This is the front cover of a pump's slide-off control panel. Datum: the wheels' axis; y runs up the panel, z out of its face.

- Pump housing below: a drum of 30 mm radius round the axis, with a ledge up to y = 20 and, behind the panel, a deck at z = 0 to clear by 0.2 mm. It is 66 mm wide and ends at y = 126.5, to be flush.
- Board: top at z = 15.6, four 2.2 mm tapping screws from behind at x = ±25.5, y = 38.5 and 113.
- Display: front at z = 27.7. Clear pane 50 x 31 x 0.5 mm, view 46 x 27, centred at y = 76.5.
- Keys at x = ±7.5 and ±18.7, y = 49; plungers end at z = 30.1.
- Self-adhesive foil, 55 x 82 x 0.25 mm, centred at y = 63, flush but for its keys, which are embossed 0.4 mm high to clear the plungers.
- Latch leaf inside, welded on through 1.6 mm holes at x = ±2.5, y = 42.5; its 4 mm button is at y = 31.
- Pressed with up to 12 N; wiped with ethanol; 4,000 a year.

The foil must stick and the latch must weld, so I use ABS; adhesives hold poorly on PP. It is moulded as a shell with 2 mm walls and slight draft, and the core also closes the open lower end. There the edge follows the drum and ledge at 0.2 mm.

The plungers put the face at z = 30. A recess as deep as the foil sets it flush and protects its edge. Under it the pane has its own 0.5 mm step, which leaves about 1.25 mm of wall round the view.

The foil needs room to flex, so each pair of keys shares one rounded 22.6 x 13 mm opening, and the latch button has a third. The outer openings stop 3.1 mm inside the foil's edge, enough land for the adhesive. A 3.6 mm bridge stays between them.

Four bosses come down to the board with 1.75 mm pilot holes. Two 1.6 mm pegs locate the latch for welding.

The model, in build123d:

```python
"""Panel case."""

from functools import cache
from math import radians, sqrt, tan
from build123d import *

WALL = 2
DRAFT = 0.6
PLAY = 0.2
CUT = Mode.SUBTRACT
SIDES = (-1, 1)
HEAD_W = 66
HEAD_L = 126.5
DRUM_R = 30
REAR_Z = -18
CROWN_R = 24
LEDGE_Y = 20
FOIL, FOIL_Y, FOIL_R, FOIL_T, WINDOW, WINDOW_Y, WINDOW_R = (55, 82), 63, 4, 0.254, (46, 27), 76.5, 1.5  # 10 mil film
KEYS = [(x, 49) for x in (-18.7, -7.5, 7.5, 18.7)]
PANE = (50, 31)
PANE_T = 0.5
LATCH_T = 1.3
LATCH_PEGS = [(-2.5, 42.5), (2.5, 42.5)]
BUTTON_Y = 31
FLEX, FLEX_PLACES = (22.6, 13), [(0, BUTTON_Y + 1), *[(k * (KEYS[2][0] + KEYS[3][0]) / 2, KEYS[0][1]) for k in SIDES]]
BOARD_Z = 14
BOARD_T = 1.6
BOARD_SCREWS = [(k * 25.5, y) for k in SIDES for y in (38.5, 113)]


def lean(height):
    """How far a drafted wall moves in over its height."""
    return abs(height) * tan(radians(DRAFT))


def turned(*profile, mode=Mode.ADD):
    """A feature revolved about z from (radius, z) corners."""
    add(Solid.revolve(Face(Wire.make_polygon([(r, 0, z) for r, z in profile])), 360, Axis.Z), mode=mode)


def round_(d, z0, z1, draft=0, mode=Mode.ADD):
    """A boss or hole, d across at z0; draft 1 narrows it toward z1, -1 widens it."""
    turned((0, z0), (d / 2, z0), (d / 2 - draft * lean(z1 - z0), z1), (0, z1), mode=mode)


def pad(w, h, z0, z1, draft=0, r=0, mode=Mode.ADD):
    """The same with a rectangle of corner radius r."""
    wide, narrow, more = (z0, z1, 0) if draft >= 0 else (z1, z0, -draft * lean(z1 - z0))
    face = Face.make_rect(w + 2 * more, h + 2 * more, Plane((0, 0, wide), (1, 0, 0), (0, 0, narrow - wide)))
    face = face.fillet_2d(r + more, face.vertices()) if r else face
    way = Vector(0, 0, narrow - wide)
    add(Solid.extrude_taper(face, way, abs(draft) * DRAFT) if draft else Solid.extrude(face, way), mode=mode)


@cache
def head_form(side, inset=0):
    """The front (1) or rear (-1) half of the housing's outside, or of the room inside a wall."""
    with BuildPart() as form:
        with BuildSketch(Plane.YZ) as outline:
            with BuildLine():
                heel = (sqrt(DRUM_R**2 - REAR_Z**2), REAR_Z)
                FilletPolyline((HEAD_L, 0), (HEAD_L - lean(DRUM_R), DRUM_R), (0, DRUM_R), radius=CROWN_R)
                ThreePointArc((0, DRUM_R), (-DRUM_R, 0), heel)
                back = Line(heel, (HEAD_L - CROWN_R, REAR_Z))
                TangentArc(back @ 1, (HEAD_L, 0), tangent=(1, 0))
            make_face()
            fillet(outline.vertices().sort_by_distance(heel)[0], 8)
            if inset:
                offset(amount=-inset, kind=Kind.INTERSECTION)
        extrude(amount=HEAD_W, both=True)
        pad(HEAD_W - 2 * inset, 3 * HEAD_L, 0, side * 2 * DRUM_R, 1, mode=Mode.INTERSECT)
        fillet([e for e in form.edges() if abs(e.center().X) > 20 and abs(e.center().Z) > 0.1], 0.5 if inset else 1.5)
    return form.part


def drum_zone(inset=0):
    """All that lies below the panel: the drum and the ledge in front of it."""
    with BuildPart() as zone:
        with Locations(ACROSS):
            round_(2 * (DRUM_R - inset), -HEAD_W, HEAD_W)
        with Locations((0, LEDGE_Y - inset - 40)):
            pad(2 * HEAD_W, 80, DRUM_R + 1, -DRUM_R - 1, -1)
    return zone.part


ACROSS = Plane.YZ.location

with BuildPart() as case:
    add(head_form(1))
    add(head_form(1, WALL), mode=CUT)
    add(drum_zone(-PLAY), mode=CUT)
    split(bisect_by=Plane.XY.offset(PLAY))
    with BuildPart():  # bosses for the board
        with Locations(BOARD_SCREWS):
            round_(4.8, BOARD_Z + BOARD_T, DRUM_R, -1)
        add(head_form(1, WALL / 2), mode=Mode.INTERSECT)
    for x, y in BOARD_SCREWS:
        with Locations((x, y)):
            round_(1.75, BOARD_Z + BOARD_T, DRUM_R - (WALL if y < WINDOW_Y else 5), 1, CUT)
    with Locations((0, FOIL_Y)):
        pad(FOIL[0] + 2 * PLAY, FOIL[1] + 2 * PLAY, DRUM_R - FOIL_T, DRUM_R, r=FOIL_R + PLAY, mode=CUT)
    with Locations((0, WINDOW_Y)):
        pad(PANE[0] + PLAY, PANE[1] + PLAY, DRUM_R - FOIL_T - PANE_T, DRUM_R, r=WINDOW_R, mode=CUT)
        pad(*WINDOW, DRUM_R - WALL, DRUM_R, r=WINDOW_R, mode=CUT)
    with Locations(FLEX_PLACES):  # here the foil flexes onto the switches and the latch's button
        pad(*FLEX, DRUM_R - WALL, DRUM_R, r=6, mode=CUT)
    with Locations(LATCH_PEGS):
        round_(1.6, DRUM_R - WALL, DRUM_R - WALL - LATCH_T)

result = case.part
```
